Between a robot arm's link and its flat screwed cover we need a seal against dust and spray that survives the cover being taken off for service; 20 a year. The link has a rebate 0.7 mm deep, and the cover bears on the metal around it. Measured from the joint axis, the rebate is a 47.5 mm circle that runs through 14 mm hollow blends into a neck 16 mm wide along x, which ends in a half circle about x = 38. Inside it lie a 40 mm screw recess and a cable groove 6.6 mm wide, also ending about x = 38; both must stay open. An 8 mm bore, which takes the cables on at a slant from the groove, also breaks into the rebate's floor on one side of the groove: near x = 29 its mouth reaches 6.3 mm from the neck's middle line. Nothing moves here, and the cover is thin sheet, so the seal should push back only gently.

A thin sheet cover would bow over hard rubber, so the seal is soft closed-cell foam; open-cell foam would let spray through at so light a squeeze. At 1 mm thick it is pressed to the rebate's 0.7 mm, by 30%, and the metal faces around it fix that squeeze however hard the screws are driven.

The outline follows the rebate with 0.25 mm of play, which makes it easy to lay in. Inside, it is cut out to the recess and the groove. That leaves a band 3.5 mm wide round the screws and about 4.5 mm along the cables, in one piece without a joint. Beside the groove the foam bridges the mouth of the slanting bore, and there only its outer 1.5 mm (7.75 - 6.3) lies on metal. This is the seal's weakest spot: pushed over by its whole play, the foam would keep 1.2 mm, so it should be stuck on centrally.

The foam is self-adhesive and sticks to the cover, so both come off together and the seal can't be lost in the field. A laser cuts it from sheet, which needs no cutting die for 20 a year.

CAD program (build123d, mm):

```python
"""Elbow gasket."""

from math import sqrt
from build123d import *

LINK_RECESS = 40
GROOVE_W = 6.6
REBATE_D = 47.5
REBATE_NECK = 8
LID_GASKET_T = 1
CRANK_GROOVE = 38
BOTH = (-1, 1)


def teardrop(radius, neck, blend, length, plane=Plane.XY, half=False):
    """A circle that runs through two hollow blends into a neck along x."""
    waist = sqrt((radius + blend) ** 2 - (neck + blend) ** 2)
    x, y = waist * radius / (radius + blend), (neck + blend) * radius / (radius + blend)
    with BuildSketch(plane) as sketch:
        with BuildLine():
            for s in (1,) if half else BOTH:
                TangentArc((waist, s * neck), (x, s * y), tangent=(-1, 0))
            if half:
                ThreePointArc((x, y), (0, radius), (-radius, 0))
                Polyline((waist, neck), (length, neck), (length, 0), (-radius, 0))
            else:
                ThreePointArc((x, y), (-radius, 0), (x, -y))
                Polyline((waist, neck), (length, neck), (length, -neck), (waist, -neck))
        make_face()
    return sketch.sketch


def lid_rebate(groove, inset=0, plane=Plane.XY):
    """The outline round a link's screw recess and cable groove."""
    with BuildSketch(plane) as sketch:
        if groove:
            add(teardrop(REBATE_D / 2 - inset, REBATE_NECK - inset, 14 + inset, groove))
            with Locations((groove, 0)):
                Circle(REBATE_NECK - inset)
        else:
            Circle(REBATE_D / 2 - inset)
    return sketch.sketch


groove = CRANK_GROOVE

with BuildPart() as p:
    with BuildSketch():
        add(lid_rebate(groove, 0.25))
        Circle(LINK_RECESS / 2, mode=Mode.SUBTRACT)
        if groove:
            SlotCenterPoint((groove / 2, 0), (groove, 0), GROOVE_W, mode=Mode.SUBTRACT)
    extrude(amount=LID_GASKET_T)

result = p.part
```
